The steel lever of a server's drive tray needs a front cover that the user sees and grips, and that lets cooling air in. Datum: the left end of the steel channel, and its mid-height.

The channel is 68.5 mm long and 24 mm high, of 1 mm sheet, open to the rear. It has 2.2 mm holes 3.0 and 61.7 mm from the datum, at ±3.8 mm height, and an air opening from 6.4 to 58.4 mm, ±8 mm high. To the right a fixed housing begins at 69.2 mm; its front is 1.8 mm ahead of the channel. Above and below, 14 mm from mid-height are free.

About 1 l/s of air should enter here. The hand pulls with some 6 N at the right end. No loose fasteners, flame-rated, 60,000 a year.

PC-ABS of a flame-rated grade, moulded, gives grip, slots and fastening in one piece. The plate is 69.3 x 26.6 mm and 1.8 mm thick, which brings it level with the housing and leaves 0.4 mm beside it. Lips 3 mm deep at top and bottom cover the channel's edges.

Air enters through 110 slots of 2.2 x 1.1 mm in staggered rows, 266 mm² in all, with 0.8 mm between rows. The steel hides the outermost slots, so the open area is smaller. The slots run in the mould's opening direction and need no slides.

Four 2 mm pegs pass through the steel and are heat-staked into heads 3.2 mm across and 0.75 mm high, so no screws are needed. They stand on solid places of the slot pattern. The sides have 1 degree of draft, and the front edges a 0.3 mm chamfer.

The part in FreeCAD (millimetres):

```python
"""Lever face.

The brief's datum lies at x = -42.2, z = 15.4; x runs to the right, y to the rear and z up.
The channel's front is at y = 0.8.
"""

from math import radians, tan

import FreeCAD as App
import Part
from FreeCAD import Vector

T = 1
DRAFT = 1
TRAY_Z = 15.4
FRONT_Y = -1
LEVER_X = (-42.7, 26.6)
LEVER_T = 1.8
LEVER_HALF = 13.3
CORE_Y = FRONT_Y + LEVER_T
SLOT, SLOT_X, SLOT_PITCH = (2.2, 1.1), -39.2, (3.26, 1.9)
LEVER_PEGS = [(SLOT_X + c * SLOT_PITCH[0], TRAY_Z + r * SLOT_PITCH[1]) for c in (0, 18) for r in (-2, 2)]
SIDES = (-1, 1)


def span(middle, size):
    return middle - size / 2, middle + size / 2


def drafted(x, y, z):
    """A moulded box that narrows from y[0] to y[1]."""
    inset = abs(y[1] - y[0]) * tan(radians(DRAFT))
    root = (x[0], x[1], z[0], z[1])
    tip = (x[0] + inset, x[1] - inset, z[0] + inset, z[1] - inset)
    front, rear = (root, tip) if y[0] < y[1] else (tip, root)
    return Part.makeWedge(
        front[0], min(y), front[2], rear[2], rear[0],
        front[1], max(y), front[3], rear[3], rear[1],
    )


def pegs(points, d, y):
    """Moulded round pegs at (x, z) that narrow from y[0] back to y[1]."""
    length = y[1] - y[0]
    tip_r = d / 2 - length * tan(radians(DRAFT))
    return [Part.makeCone(d / 2, tip_r, length, Vector(x, y[0], z), Vector(0, 1, 0)) for x, z in points]


staked = True

slots = [(SLOT_X + c * SLOT_PITCH[0], TRAY_Z + r * SLOT_PITCH[1]) for c in range(20) for r in range(-5, 6) if (c + r) % 2]

face = drafted(LEVER_X, (CORE_Y, FRONT_Y), span(TRAY_Z, 2 * LEVER_HALF))
front_edges = [e for e in face.Edges if all(abs(v.Y - FRONT_Y) < 1e-5 for v in e.Vertexes)]
face = face.makeChamfer(0.3, front_edges)
for s in SIDES:
    face = face.fuse(drafted(LEVER_X, (CORE_Y, CORE_Y + 3), span(TRAY_Z + s * (LEVER_HALF - 0.6), 1.2)))
face = face.cut([
    Part.makeBox(SLOT[0], LEVER_T, SLOT[1], Vector(x - SLOT[0] / 2, FRONT_Y, z - SLOT[1] / 2))
    for x, z in slots
])
face = face.fuse(pegs(LEVER_PEGS, 2, (CORE_Y, CORE_Y + T + (0 if staked else 2.1))))
if staked:
    face = face.fuse(pegs(LEVER_PEGS, 3.2, (CORE_Y + T, CORE_Y + T + 0.75)))

result = face.removeSplitter()
Part.show(result)
```
